Please design the seal under the lid of a robot's electronics hull, which works in rain and is opened for service.

Datum: the rear edge of the opening, on the centre line, x forward. The opening is 336 mm long and 232 mm wide. Round it is a flat land, 10 mm wide at the sides and 12 mm at front and rear. The lid is a 4 mm aluminium plate that covers the land to within 0.5 mm at front and rear.

Thirteen M4 screws hold it: at x = 11, 123, 235 and 310, 121 mm to each side; at x = 342, 106 mm to each side; and at x = -6, on the centre line and 72 mm to each side. Each passes a steel stop ring, 6.5 mm across and 1.0 mm high, which sets the gap. The tapped holes of the five at front and rear open into the hull; thread-locking compound on the screws, put on afresh each time the lid is closed, seals them. The lid must not bow between screws. 40 a year.

A thin lid on widely spaced screws calls for a soft seal; firm rubber would lift it between them. Closed-cell foam closes under little force and does not soak up water.

The stop rings leave a gap of 1.0 mm. Foam 1.5 mm thick is then squeezed by a third, which also takes up small steps between the plates below.

The gasket is a single frame, so there are no joints at the corners to leak. It follows the lid outside and the opening inside: 10 mm wide along the sides and 11.5 mm at front and rear. Thirteen holes of 6.5 mm fit round the stop rings. At the sides they leave 1.75 mm of foam on either side of each ring, the narrowest place in the seal. The frame is cut flat from sheet.

CAD program (build123d, mm):

```python
"""Lid gasket. Closed-cell foam, at its free thickness. The lid squeezes it by a third, down onto a stop ring at each screw.
Drawn in its place in the hull: the rear edge of the opening, the brief's datum, is at x = -220, and the land at z = 145."""

from build123d import *

def grid(xs, ys, zs):
    xs, ys, zs = (v if isinstance(v, (tuple, list)) else [v] for v in (xs, ys, zs))
    return [(x, y, z) for x in xs for y in ys for z in zs]


def both(half, middle=0):
    return middle - half, middle + half


HULL_REAR, HULL_FRONT, HULL_HALF, WALL = -292, 300, 126, 10
WALL_TOP = 145
LID_UNDER = 146
HULL_TOP = 150
INSIDE_HALF, WALL_MID = HULL_HALF - WALL, HULL_HALF - WALL / 2
END_X = (HULL_REAR + WALL / 2, HULL_FRONT - WALL / 2)
LID_REAR = -232
LID_FRONT = 128
PANEL_FRONT = -220
PLATE_REAR = 116
LID_SCREW_X = (90,)
GASKET_T, GASKET_STOP = 1.5, (4.2, 6.5, LID_UNDER - WALL_TOP)
DECK_MID = -97
DECK_TOP = 172
DECK_SCREW_X = (DECK_MID - 112, DECK_MID, DECK_MID + 112)


def outline(points):
    """A polygon; a third number rounds that corner."""
    with BuildSketch(mode=Mode.PRIVATE) as sketch:
        flat = [p[:2] for p in points]
        turning = sum(a[0] * b[1] - a[1] * b[0] for a, b in zip(flat, flat[1:] + flat[:1]))
        Polygon(*(flat if turning > 0 else flat[::-1]), align=None)
        for u, v, *radius in points:
            if radius and radius[0]:
                fillet(sketch.vertices().sort_by_distance((u, v, 0))[0], radius[0])
    return sketch.sketch


def rect(u, v, r=0):
    return outline([(u[0], v[0], r), (u[1], v[0], r), (u[1], v[1], r), (u[0], v[1], r)])


def disc(d, *centres):
    with BuildSketch(mode=Mode.PRIVATE) as sketch:
        with Locations(*(centres or [(0, 0)])):
            Circle(d / 2)
    return sketch.sketch


def pad(sketch, axis, span, mode=Mode.ADD):
    """Extrudes a sketch, drawn in (y, z), (x, z) or (x, y), over a span of the third axis."""
    low, high = sorted(span)
    plane = {"x": Plane.YZ.offset(low), "y": Plane.XZ.offset(-high), "z": Plane.XY.offset(low)}[axis]
    extrude(plane * sketch, amount=high - low, dir=plane.z_dir, mode=mode)


def cut(sketch, axis, span):
    pad(sketch, axis, span, Mode.SUBTRACT)


def on_z(z, points):
    return [(x, y, z) for x, y, *_ in points]


LEDGE_SCREWS = grid((PLATE_REAR + LID_FRONT) / 2, both(106), HULL_TOP)
REAR_WALL_SCREWS, REAR_LID_SCREWS = (grid(x, (-72, 0, 72), HULL_TOP) for x in (END_X[0], (LID_REAR + PANEL_FRONT) / 2))
LID_SCREWS = grid(LID_SCREW_X, both(WALL_MID), HULL_TOP) + LEDGE_SCREWS + REAR_LID_SCREWS
DECK_SCREWS = grid(DECK_SCREW_X, both(WALL_MID), DECK_TOP)

free = (WALL_TOP, WALL_TOP + GASKET_T)
with BuildPart() as gasket:
    pad(rect((LID_REAR + 0.5, LID_FRONT - 0.5), both(HULL_HALF), 2), "z", free)
    cut(rect((PANEL_FRONT, PLATE_REAR), both(INSIDE_HALF), 3), "z", free)
    cut(disc(GASKET_STOP[1], *on_z(0, LID_SCREWS + DECK_SCREWS)), "z", free)

result = gasket.part
```
